Take the drive from a tiny motor to the first wheel of a servo's gear train. Heights are from the motor's front face.

The motor shaft is 0.6 mm, round and knurled, and ends at 1.25 mm; a nose round it stands 0.05 mm high. The motor's bearing takes only 5 N endwise, but the shaft can be reached through the rear cap.

The wheel is nylon: 41 teeth, module 0.15, 20°, shift −0.45, tip radius 3.20, root radius 2.83. Its axis is 3.75 mm away toward −x, its face runs from 0.3 to 1.0 mm, and one tooth points at the motor. It is lowered into mesh from above. Another wheel, radius 3.17, turns on the same axis from 2.25 mm up.

Stall torque is 0.066 mN m and top speed 54,000 rpm. The mesh is greased. We build 200,000 servos a year, with one of these in each.

The centre distance settles the count: 2 × 3.75 / 0.15 − 41 = 9 teeth. So few teeth need a positive shift of 0.45, which matches the wheel. I mould the pinion in acetal, since the wheel is nylon and like materials wear each other.

The bore is 0.56 mm, a 0.04 mm press that stays tight over a ±0.03 mm moulding band. It leaves 0.24 mm of plastic under the tooth roots. Fitting can exceed the bearing's 5 N, so the shaft must be backed from the rear. The bore's floor meets the shaft's tip and sets the height, 0.10 mm clear of the motor's nose.

The body is 2 mm long, with a closed end that takes the gate. Its teeth run out in a cone, at 35° to the axis, to a 0.7 mm nose. That leads the wheel into mesh and clears the one above, while the teeth stay full over the whole working face.

The model, in build123d:

```python
"""Motor pinion. Its open end lies on z = 0, which is 0.15 mm above the motor's front face.

DECK_Z (the motor's front face) and PINION_Z (the pinion's open end) are heights from the underside of the servo."""

import math
from build123d import *

LEAD_IN = 0.1
STAGES = [(0.15, 9, 41), (0.15, 10, 42), (0.2, 9, 30), (0.2, 9, 30)]
TOOTH_FORMS = [(20, 0.45, 0.97, 1.3), (20, 0.45, 1, 1.45), (22.5, 0.3, 1, 1.17), (22.5, 0.4, 0.95, 1.25)]
TIP_CLEARANCE = 0.2
ROOT_ROUND = 0.42
FLANK_SHARES = (0, 0.15, 0.3, 0.65, 1)  # the ends and middles of a flank's two arcs, as shares of its height
WHEEL_SIDES = (180, 180, 0, 180)  # where each pinion finds its wheel, in degrees from +x
PINION_Z, PINION_L, PINION_NOSE_D, PINION_NOSE_ANGLE = 10.65, 2, 0.7, 35
SHAFT_PRESS = 0.04
MOTOR_SHAFT_D = 0.6
MOTOR_SHAFT_OUT = 1.25
DECK_Z = 10.5
UP = (Align.CENTER, Align.CENTER, Align.MIN)
DOWN = (Align.CENTER, Align.CENTER, Align.MAX)


def polar(radius, angle):
    return radius * math.cos(angle), radius * math.sin(angle)


def involute_outline(module, count, pressure_angle, shift, addendum, dedendum, thinning=0, turn=0):
    """A spur gear with round roots and a tooth on +x, turned by so many pitches. Each flank follows the involute in arcs, as the wire cuts its mould."""
    alpha = math.radians(pressure_angle)
    pitch_r = module * count / 2
    base_r = pitch_r * math.cos(alpha)
    tip_r, root_r = pitch_r + module * (addendum + shift), pitch_r - module * (dedendum - shift)
    foot_r = root_r + module * ROOT_ROUND
    start_r = max(base_r, foot_r)

    def half_angle(r):
        phi = math.acos(min(1, base_r / r))
        return (math.pi / 2 + 2 * shift * math.tan(alpha) - thinning) / count + math.tan(alpha) - alpha - math.tan(phi) + phi

    radii = [start_r + (tip_r - start_r) * share for share in FLANK_SHARES]
    step = 2 * math.pi / count
    with BuildLine(mode=Mode.PRIVATE) as tooth:
        for side in (-1, 1):
            flank = [polar(r, side * half_angle(r)) for r in radii]
            ThreePointArc(flank[:3])
            ThreePointArc(flank[2:])
            if foot_r < base_r:
                Line(polar(foot_r, side * half_angle(foot_r)), flank[0])
        ThreePointArc(polar(tip_r, -half_angle(tip_r)), (tip_r, 0), polar(tip_r, half_angle(tip_r)))
        ThreePointArc(polar(foot_r, half_angle(foot_r)), polar(root_r, step / 2), polar(foot_r, step - half_angle(foot_r)))
    with BuildSketch(mode=Mode.PRIVATE) as gear:
        make_face([edge.rotate(Axis.Z, (k + turn) * 360 / count) for k in range(count) for edge in tooth.edges()])
    return gear.sketch


def pinion_outline(stage):
    """A gap of each pinion faces a tooth of its wheel."""
    (module, count, _), (pressure_angle, shift, addendum, wheel_addendum) = STAGES[stage], TOOTH_FORMS[stage]
    return involute_outline(module, count, pressure_angle, shift, addendum, wheel_addendum + TIP_CLEARANCE, turn=count * WHEEL_SIDES[stage] / 360 + 0.5)


# Pressed warm onto the knurled shaft until the bore's floor meets its tip, with the shaft backed up from behind
with BuildPart() as pinion:
    extrude(pinion_outline(0), PINION_L)
    # The teeth run out in a cone, which leads the first gear into mesh
    with Locations((0, 0, PINION_L)):
        Cone(PINION_NOSE_D / 2 + PINION_L * math.tan(math.radians(PINION_NOSE_ANGLE)), PINION_NOSE_D / 2, PINION_L, align=DOWN, mode=Mode.INTERSECT)
    bore_r = (MOTOR_SHAFT_D - SHAFT_PRESS) / 2
    Cylinder(bore_r, DECK_Z + MOTOR_SHAFT_OUT - PINION_Z, align=UP, mode=Mode.SUBTRACT)
    Cone(bore_r + LEAD_IN / 2, bore_r, 2 * LEAD_IN, align=UP, mode=Mode.SUBTRACT)

result = pinion.part
```
